Design the travelling nut of a robot thumb. It runs 7 mm along an M4 stainless screw and works two links. Datum: the screw's axis, with "palmward" and "back" square to it.

Two rails guide it, 7.08 mm apart. Their palm faces lie 5.9 mm palmward, their back faces level with the axis. The slot between them is closed at both ends, and the nut has to get in there.

Links are 2 mm thick, each on a 2 × 8 mm pin that is fixed in the nut:
- long link, pin 7.8 mm palmward: pulls toward the motor, 150 N at stall
- short link, pin 4.6 mm back: pushes toward the motor, 30 N at stall

The off-centre pull must not bend the screw. Greased, indoors; 1,500 a year.

The nut slides on a steel screw and on rails, so it is phosphor bronze, milled from the solid.

A 6.9 mm round neck stands between the rails, with a 10 mm wide head on each side of them. The back head is only 6.4 mm long. Turned a quarter, it drops through the 7.08 mm slot, and turning it back locks the nut in place.

The links tilt the nut by 150 × 7.8 − 30 × 4.6 = 1,030 N mm. To keep that off the screw, the palm side's head runs 7 mm further toward the motor as a skid. With the square far end of the back head it makes a 13.4 mm base, so the rails carry about 77 N at each end.

Each head has a 2.1 mm slot for its link. Between the back slot and the thread only 0.6 mm of metal is left. The neck's round sides are thinner still at its two ends: they run out to nothing, and the thread lies open there over the last 0.4 mm. Those edges must be deburred.

The part in OpenSCAD (millimetres):

```openscad
// Thumb nut. Pulls the long link and pushes the short one. It drops between the rails and is turned a quarter; its skids and square back head keep the tilt off the screw. The screw's axis runs along z at y = -5; +y is palmward, and the motor lies toward -z.

$fn = 96;
eps = 0.01;

SMALL_PIN = 2.0;
PIN_GRIP = 0.02;
SMALL_TIGHT = SMALL_PIN - PIN_GRIP;
SMALL_EYE = 1.9;
GAP = 0.1;
SCREW_D = 4;
GUIDE_PLAY = 0.08;
THUMB_SCREW_Y = -5;
THUMB_NUT_W = 10;
THUMB_NUT_NECK = 6.9;
THUMB_NUT_L = 6.4;
RAILS = [THUMB_SCREW_Y, 0.9];  // the nut's two heads ride under and over the frame's rails
THUMB_NUT_SKID = 7;
THUMB_NUT_PINS = [2.8, -9.6];
THUMB_LINK_T = 2;

CLEVIS = THUMB_LINK_T + GAP;
THUMB_NUT_Y = [THUMB_NUT_PINS[1] - SMALL_EYE, THUMB_NUT_PINS[0] + SMALL_EYE];
NECK_Y = [RAILS[0] - GUIDE_PLAY / 2, RAILS[1] + GUIDE_PLAY / 2];
CLEVIS_FLOORS = [THUMB_NUT_PINS[1] + SMALL_EYE + GAP, THUMB_NUT_PINS[0] - SMALL_EYE - GAP];

module block(x, y, z) {
    translate([x[0], y[0], z[0]])
        cube([x[1] - x[0], y[1] - y[0], z[1] - z[0]]);
}

// An XZ profile, extruded between two heights in y.
module along_y(y) {
    translate([0, y[1], 0])
        rotate([90, 0, 0])
            linear_extrude(y[1] - y[0])
                children();
}

// A pin hole across a limb.
module cross(y, d, width) {
    translate([-width / 2 - eps, y, 0])
        rotate([0, 90, 0])
            cylinder(d = d, h = width + 0.5);
}

module head_profile() {
    half = THUMB_NUT_L / 2;
    intersection() {
        union() {
            circle(d = THUMB_NUT_W);
            translate([-THUMB_NUT_W / 2, 0])
                square([THUMB_NUT_W, half]);
        }
        square([THUMB_NUT_W, THUMB_NUT_L], center = true);
    }
}

// Both heads and the neck between them, before their clevises are cut.
module thumb_nut_blank() {
    half = THUMB_NUT_L / 2;
    along_y([THUMB_NUT_Y[0], NECK_Y[0]])
        head_profile();
    along_y([NECK_Y[0] - eps, NECK_Y[1] + eps])
        intersection() {
            head_profile();
            circle(d = THUMB_NUT_NECK);
        }
    block([-THUMB_NUT_W / 2, THUMB_NUT_W / 2], [NECK_Y[1], THUMB_NUT_Y[1]], [-half - THUMB_NUT_SKID, half]);
}

difference() {
    thumb_nut_blank();
    for (y = [[-20, CLEVIS_FLOORS[0]], [CLEVIS_FLOORS[1], 9]])
        block([-CLEVIS / 2, CLEVIS / 2], y, [-20, 9]);
    for (y = THUMB_NUT_PINS)
        cross(y, SMALL_TIGHT, THUMB_NUT_W);
    translate([0, THUMB_SCREW_Y, -THUMB_NUT_L / 2 - eps])
        cylinder(d = SCREW_D, h = THUMB_NUT_L + 1.5);
}
```
